A saw head is raised by a hand-turned M5 screw, and two of these pieces end the lift after 8 mm. Each hangs from the underside of the head's top plate, the datum, where there is an M4 thread 5.9 mm deep. With the head fully down, the aluminium carriage block begins 0.2 mm below the plate. It has a 6.6 mm hole through a ledge 5 mm thick, and below that a recess 9.6 mm across and 23 mm deep, open at the bottom. The piece moves up and down in this hole without touching its wall, and stops against the ledge's underside. Someone turning the screw hard, at 1 N m, can pull with about 1,000 N on the pair. The saws need 400 a year.

Length is what counts here, as it sets the lift: 0.2 + 5 + 8 mm down to the stopping face, plus a 2 mm head, makes 15.2 mm. A headed sleeve does this in one piece. An M4 screw from below clamps it to the plate, so it can go in after the block and plate are together.

I turn it from free-cutting steel bar, drill and part it, then face it to length and zinc-plate it. The 6 mm body has 0.3 mm of air all round in the 6.6 mm hole, so the head's proper guides do the guiding. The 9 mm head fits the 9.6 mm recess.

At 500 N each, the head presses on a ring between 9 and 6.6 mm diameter, 29 mm², or 17 MPa. The aluminium ledge bears that easily. The 4.3 mm bore passes the screw and leaves a 0.85 mm wall.

The part in CadQuery (millimetres):

```python
"""Lift stop, head down: z = 0 is the head's lower face, and the end at z = 15.2 meets the top plate's underside."""

import cadquery as cq

TOP_GAP = 0.2
LIFT = 8  # the saw head's travel, ten turns of the M5 screw at 0.8 mm each
LIFT_STOP_LEDGE = 5
LIFT_STOP_D, LIFT_STOP_BORE, LIFT_STOP_HEAD_D, LIFT_STOP_HEAD = 6, 4.3, 9, 2
LIFT_STOP_L = TOP_GAP + LIFT_STOP_LEDGE + LIFT + LIFT_STOP_HEAD

result = (
    cq.Workplane("XY")
    .circle(LIFT_STOP_HEAD_D / 2)
    .extrude(LIFT_STOP_HEAD)
    .union(cq.Workplane("XY").circle(LIFT_STOP_D / 2).extrude(LIFT_STOP_L))
    .cut(cq.Workplane("XY").circle(LIFT_STOP_BORE / 2).extrude(LIFT_STOP_L))
)
```
